- A walking frame's leg slides inside a wider lower tube to set its height. This part closes the leg's end and stops it from rattling there.
- Datum: the leg's cut end. The leg is aluminium, 25.4 mm outside and 23.0 mm inside, empty for 60 mm up.
- The lower tube's bore is 26.0 mm. One row of 8.5 mm holes runs along it, and the part must not catch in them. A spring button, already in the leg 73 mm above the datum, stands in one of the holes and keeps the row in line with it; while it is pressed in to slide the tube, the tube can turn on the leg.
- At the lowest setting a steel washer lies 4.5 mm below the datum.
- The lower tube is sometimes pulled right off, past a soft lip at its top, and pushed on again. The part must stay in the leg.
- Sliding should take a hand's effort, about 20 N.
- Water runs in and must get out of the leg.
- 400,000 a year, pushed in by hand or a simple press.

The gap between the tubes is only 0.3 mm a side and varies with their tolerances, so a hard plug would either rattle or jam. I mould this one in TPU and let it squeeze.

Six narrow ribs span 26.8 mm. Fitting the plug in the leg draws them in to about 26.3 mm, which leaves 0.3 mm of squeeze in the bore. They are drawn 30° to either side of the hole row, clear of the holes, but nothing keeps them there. The round plug goes into the leg at any angle, and the tube can turn whenever it slides. Put in at any angle, most plugs would have a rib running over the holes, and as drawn its square upper edge can catch in one when the tube is pulled down. That edge must be tapered like the lower one, by 0.7 mm at 45°: the fitted ribs stand about 0.45 mm proud of the leg, so the taper starts below the leg's surface and lifts them out of a hole at any angle. The plug then needs no lining up. Narrow ribs also drag less than a full rim would; the 20 N is still to be tested.

The flange is 3 mm thick, which keeps it 1.5 mm off the washer, and its lower edge is tapered to lead back into the tube. Above it three barbs, 23.8 mm across at their crests, grip the 23.0 mm bore against the pull. An 18.7 mm hole right through lets the barbs give and the water out.

CAD program (CadQuery, mm):

```python
"""Guide plug."""

import cadquery as cq

PLAY = 0.3
TPU_STRETCH = 0.8
TUBE_D = 25.4
TUBE_WALL = 1.2
EXTENSION_D = 28.6
EXTENSION_WALL = 1.3
PLUG_D, PLUG_FLANGE, PLUG_WALL, BARBS, BARB_PITCH = 25.6, 3, 2, 3, 4
RIBS, RIB_D, RIB_SPAN = 6, 3, EXTENSION_D - 2 * EXTENSION_WALL + 0.8  # the ribs still press on the extension once the leg has squeezed the plug

root, crest = (TUBE_D - PLAY) / 2 - TUBE_WALL, (TUBE_D + TPU_STRETCH) / 2 - TUBE_WALL

flange = cq.Workplane("XY").circle(PLUG_D / 2).extrude(-PLUG_FLANGE)
ribs = (
    cq.Workplane("XY")
    .polarArray((RIB_SPAN - RIB_D) / 2, 180 / RIBS, 360, RIBS)
    .circle(RIB_D / 2)
    .extrude(-PLUG_FLANGE)
)
lead_in = cq.Workplane(
    obj=cq.Solid.makeCone(
        PLUG_D / 2 - 0.8, PLUG_D / 2 - 0.8 + PLUG_FLANGE, PLUG_FLANGE, pnt=cq.Vector(0, 0, -PLUG_FLANGE)
    )
)

profile = [(0, 0)]
for i in range(BARBS):
    z = i * BARB_PITCH
    profile += [(crest, z), (crest, z + BARB_PITCH / 2), (root, z + BARB_PITCH)]
profile.append((0, BARBS * BARB_PITCH))
barbs = cq.Workplane("XZ").polyline(profile).close().revolve(360, (0, 0), (0, 1))

plug = (
    flange.union(ribs)
    .intersect(lead_in)
    .union(barbs)
    .faces(">Z")
    .workplane()
    .hole(2 * (root - PLUG_WALL))
)

result = plug
```
